A server's top cover slides 9 mm shut and must then lock by itself until a finger presses a button. The latch hangs under the 1 mm cover, below a 22 mm hole, on three 2.5 mm rivets: 32, 28 and 32 mm inboard of the hole's centre, at -10, 0 and +10 mm along the slide. The chassis wall, 1 mm thick, has its outer face 27 mm outboard of the centre, with the cover's skirt just outside it. In the wall is a pocket 5.6 mm long, centred on the hole along the slide when the cover is shut, whose roof is 4.6 mm below the cover's underside. Beside it a ramped tooth reaches down to 6.1 mm, with 1.5 mm of free height under it. The button mustn't rise above the cover. It should press easily with one finger, for years. 6,000 a year.

Catch, spring and button can all be one leaf, so I stamp it from 0.6 mm stainless 301 spring strip. The wide root takes the rivets. A neck 12 mm wide and 12 mm long does most of the bending, and the 24 mm pad beyond it carries an 18 mm flat button, embossed 0.7 mm high. That stays 0.3 mm below the cover's top.

The leaf steps down 4.4 mm to a tip 5 mm wide, which presses 0.2 mm into the pocket's roof and so doesn't rattle. The tip ends 0.2 mm short of the wall's outer face, clear of the skirt.

To pass the tooth, the tip must drop 1.7 mm from its free height, preload included. That takes about 7 N on the button, 24 mm from the root. The stress there is 7 x 24 / 0.72 = 233 MPa, low for hard spring strip. The bends have a 2.4 mm inside radius, four times the thickness.

CAD program (CadQuery, mm):

```python
"""Rear leaf latch."""

import math
import cadquery as cq

WIDTH = 440
T = 1
SIDE = WIDTH / 2 - T
SMALL_HOLE_D = 2.6
LATCH_T, LATCH_ROOT, LATCH_DROP, LATCH_TIP, LATCH_D = 0.6, -24, 4.4, 5, 18
REAR_LATCH = (192, 369)

LATCH_RIVETS = [(-32, -10), (-28, 0), (-32, 10)]


def mirrored(half):
    """An outline from its upper half."""
    return [*half, *[(u, -v) for u, v in reversed(half)]]


def emboss(sheet, d, h, t=T):
    """A flat round top of this size, raised h out of the sheet's face on walls of 45 degrees."""
    bump = cq.Workplane("XY").circle(d / 2 + h).extrude(h, taper=45)
    return sheet.union(bump).cut(bump.translate((0, 0, -t)))


reach = SIDE - 0.2 - REAR_LATCH[0]

# Bent sheet: the section with sharp corners, then the bends
mid = -LATCH_T / 2
miter = LATCH_T / 2 * math.tan(math.radians(22.5))
top = [(16 + miter, 0), (16 + LATCH_DROP + miter, -LATCH_DROP)]
bottom = [(x - 2 * miter, z - LATCH_T) for x, z in top]
bend_r = 4 * LATCH_T


def bend_edges(*points):
    first, second = [cq.selectors.NearestToPointSelector((x, 0, z)) for x, z in points]
    return first + second


latch = (
    cq.Workplane("XZ")
    .polyline([
        (-36, 0), *top, (reach, -LATCH_DROP),
        (reach, -LATCH_DROP - LATCH_T), *reversed(bottom), (-36, 2 * mid),
    ])
    .close()
    .extrude(14, both=True)
    .edges(bend_edges(top[0], bottom[1]))
    .fillet(bend_r + LATCH_T)
    .edges(bend_edges(bottom[0], top[1]))
    .fillet(bend_r)
)

outline = (
    cq.Workplane("XY", origin=(0, 0, -10))
    .polyline(mirrored([
        (-36, 14), (LATCH_ROOT, 14), (LATCH_ROOT, 6), (-12, 6), (-12, 12),
        (12, 12), (12, LATCH_TIP / 2), (reach, LATCH_TIP / 2),
    ]))
    .close()
    .extrude(10 + T)
)
latch = latch.intersect(outline)
latch = emboss(latch, LATCH_D, 0.7, LATCH_T)

rivet_holes = (
    cq.Workplane("XY", origin=(0, 0, T))
    .pushPoints(LATCH_RIVETS)
    .circle(SMALL_HOLE_D / 2)
    .extrude(-(T + LATCH_T))
)
latch = latch.cut(rivet_holes)

result = latch
```
